Six pressure regulators for a pneumatic robot stand in a row on this part, which feeds them all from one air supply of 2.5 bar and must hold 4 bar in proof. Each regulator is 16 mm wide, with a 2 mm feed in the middle of its underside, sealed by a 3 x 1 mm O-ring, and two M3 x 12 screws 37 mm apart across the row, which pass a 5 mm foot; an inlet fitting and a relief valve, both G1/8 to ISO 228 with 6.5 mm studs, must also connect. From the middle of the row, the plate below has M3 threads at (±15, -6.5) and (±29, -13) mm, which the regulators may cover; ten are wanted each year.

Tapped ports and flat seal faces at ten a year point to milling from solid, and acetal cuts cleanly.

One 5 mm gallery runs the length of a 108 x 44 x 18 mm block, with the inlet at one end and the relief valve at the other, so no plugs are needed. A 2 mm drilling drops into it under each regulator. The regulators stand at 17 mm pitch, 1 mm apart.

The O-ring recesses are 0.8 mm deep, which squeezes the 1 mm cord by a fifth. The regulators' screws engage 7 mm of a 9 mm thread, and their drillings stop short of the underside. The end threads are 8 mm deep for the 6.5 mm studs. At 4 bar the air pushes a fitting out with 0.4 × 74 mm² = 30 N.

The mounting screws sink 4 mm into counterbores, below the regulators' feet. The nearest passes the gallery with 2.3 mm of wall.

The part in CadQuery (millimetres):

```python
"""Manifold. One gallery feeds the six regulators that stand on it."""

import math
import cadquery as cq

HOLE_GROUP = [(75.5, 15), (66.5, 15), (69, 29), (55.5, 23), (63, 43)]  # M3 threads of the plate below: how far out from its centre, and how far aside; the first and third, left and right, hold this block
SCREW_D = 3
SCREW_HOLE = 3.4
COUNTERBORE_D, COUNTERBORE_DEPTH = 6.2, 4
VALVES, VALVE_PITCH, VALVE_Y = 6, 17, 82
MANIFOLD = (108, 44, 18)
MANIFOLD_CORNER, MANIFOLD_EDGE = 3, 0.3
GALLERY_D, GALLERY_Z = 5, 9
END_THREAD = 9.728
END_DRILL = 8.8
END_THREAD_DEPTH, END_DRILL_DEPTH = 8, 10
FEED_D, SEAL_BORE, SEAL_CORD, SEAL_DEPTH = 2, 3, 1, 0.8
TAP_DRILL, TAP_DEPTH, TAP_DRILL_DEPTH, DRILL_POINT = 2.5, 9, 12, 118
VALVE_SCREWS_APART = 37


def both_sides(points, across="x"):
    return [(s * x, y) if across == "x" else (x, s * y) for x, y in points for s in (-1, 1)]


MANIFOLD_HOLES = both_sides([(t, r - VALVE_Y) for r, t in (HOLE_GROUP[0], HOLE_GROUP[2])])
VALVE_XS = [(k - (VALVES - 1) / 2) * VALVE_PITCH for k in range(VALVES)]
VALVE_HOLES = both_sides([(x, VALVE_SCREWS_APART / 2) for x in VALVE_XS], "y")

length, width, height = MANIFOLD
point = 1 / 2 / math.tan(math.radians(DRILL_POINT / 2))  # of a drill, for each mm of its diameter


def threaded_hole(thread, thread_depth, drill, drill_depth):
    """The space of a blind threaded hole, down from the origin."""
    return (
        cq.Workplane("XZ")
        .polyline([
            (0, 0),
            (thread / 2, 0),
            (thread / 2, -thread_depth),
            (drill / 2, -thread_depth),
            (drill / 2, -drill_depth),
            (0, -drill_depth - drill * point),
        ])
        .close()
        .revolve(360, (0, 0), (0, 1))
        .val()
    )


end_hole = threaded_hole(END_THREAD, END_THREAD_DEPTH, END_DRILL, END_DRILL_DEPTH)
valve_hole = threaded_hole(SCREW_D, TAP_DEPTH, TAP_DRILL, TAP_DRILL_DEPTH)

block = (
    cq.Workplane("XY")
    .box(length, width, height, centered=(True, True, False))
    .edges("|Z")
    .fillet(MANIFOLD_CORNER)
    .faces(">Z")
    .edges()
    .chamfer(MANIFOLD_EDGE)
)

# gallery, with a thread at each end
block = (
    block.faces(">X")
    .workplane(origin=(length / 2, 0, GALLERY_Z))
    .hole(GALLERY_D)
    .faces(">X")
    .workplane(origin=(length / 2, 0, GALLERY_Z))
    .cutEach(lambda loc: end_hole.moved(loc), True)
    .faces("<X")
    .workplane(origin=(-length / 2, 0, GALLERY_Z))
    .cutEach(lambda loc: end_hole.moved(loc), True)
)

# screws to the plate, then feeds and screws of the valves
block = (
    block.faces(">Z")
    .workplane(origin=(0, 0, height))
    .tag("top")
    .pushPoints(MANIFOLD_HOLES)
    .cboreHole(SCREW_HOLE, COUNTERBORE_D, COUNTERBORE_DEPTH)
    .workplaneFromTagged("top")
    .pushPoints([(x, 0) for x in VALVE_XS])
    .cboreHole(FEED_D, SEAL_BORE + 2 * SEAL_CORD, SEAL_DEPTH, height - GALLERY_Z)
    .workplaneFromTagged("top")
    .pushPoints(VALVE_HOLES)
    .cutEach(lambda loc: valve_hole.moved(loc), True)
)

result = block
```
